The box over each of a rover's four steering drives is open at the top, so that its circuit board can be plugged from above, and needs a lid against showers and dust. The mouth is 70 × 107 mm outside with R7 corners, and its wall is 2.5 mm. Heights count from the rim. The board's top lies 17.4 mm below it, and leads arch up to 6 mm above it. At the middle of each long side a 2.9 × 16 thread-forming screw comes in level, 8 mm below the rim, through a pad whose inner face is 32.3 mm from the box's centre line. The lid comes off for service in the field. Four are made a year.

I print the lid in PA12 powder, since four a year won't carry a mould and it needs bosses underneath.

It overhangs the box by 3 mm all round, so water drips off outside the joint. A 3 mm deep skirt drops into the mouth with 0.3 mm of play a side and centres it. The leads need 6 mm above the rim, so the lid is 9 mm high and hollowed to 6.5 mm, which leaves a 2.5 mm top.

Two bosses hang down to 12 mm below the rim, still 5.4 mm above the board. Their faces stand 0.1 mm from the box's pads, so the screws clamp without drawing the walls in. Each boss is 6 mm thick with a 2.3 mm pilot right through. With the screws in the sides, the top has no holes for rain to find. Its upper edge is rounded to 3 mm.

CAD program (OpenSCAD, mm):

```openscad
// Steering lid.

$fn = 96;
eps = 0.01;

PILOT = 2.3;

BOX_Y = [-31, 76];
WALL = 2.5;
BOX_NECK = 35;
BOX_TOP = 147;
BOX_R = 7;
LID_T = 9;
LID_RIM = 3;
LID_FILLET = 3;
LID_SCREW_Z = BOX_TOP - 8;

w = 2 * BOX_NECK;
l = BOX_Y[1] - BOX_Y[0];
gap = 2 * WALL + 0.6;

module centred(w, h, r) {
    offset(r = r) offset(delta = -r) square([w, h], center = true);
}

// A plate with round corners and a fillet along its top edge.
module plate(w, l, h, r, fillet) {
    hull()
        for (x = [-1, 1], y = [-1, 1])
            translate([x * (w / 2 - r), y * (l / 2 - r), 0])
                rotate_extrude()
                    hull() {
                        square([r, h - fillet]);
                        square([r - fillet, h]);
                        translate([r - fillet, h - fillet]) circle(fillet);
                    }
}

module shell() {
    difference() {
        union() {
            plate(w + 2 * LID_RIM, l + 2 * LID_RIM, LID_T, BOX_R + LID_RIM, LID_FILLET);
            translate([0, 0, -3])
                linear_extrude(3 + eps) centred(w - gap, l - gap, BOX_R - WALL);
        }
        translate([0, 0, -3 - eps])
            linear_extrude(3 + LID_T - WALL + eps) centred(w - gap - 4, l - gap - 4, 3);
    }
}

module screw_boss(s) {
    translate([s * ((w - gap) / 2 - 3), 0, LID_SCREW_Z - BOX_TOP - 4])
        linear_extrude(BOX_TOP - LID_SCREW_Z + 4 + LID_T - WALL + eps) centred(6, 12, 1);
}

module screw_hole(s) {
    translate([s * (w - gap) / 2, 0, LID_SCREW_Z - BOX_TOP])
        rotate([0, -s * 90, 0])
            translate([0, 0, -1]) cylinder(d = PILOT, h = 1 + 6 + 0.5);
}

module steering_lid() {
    difference() {
        union() {
            shell();
            for (s = [-1, 1]) screw_boss(s);
        }
        for (s = [-1, 1]) screw_hole(s);
    }
}

steering_lid();
```
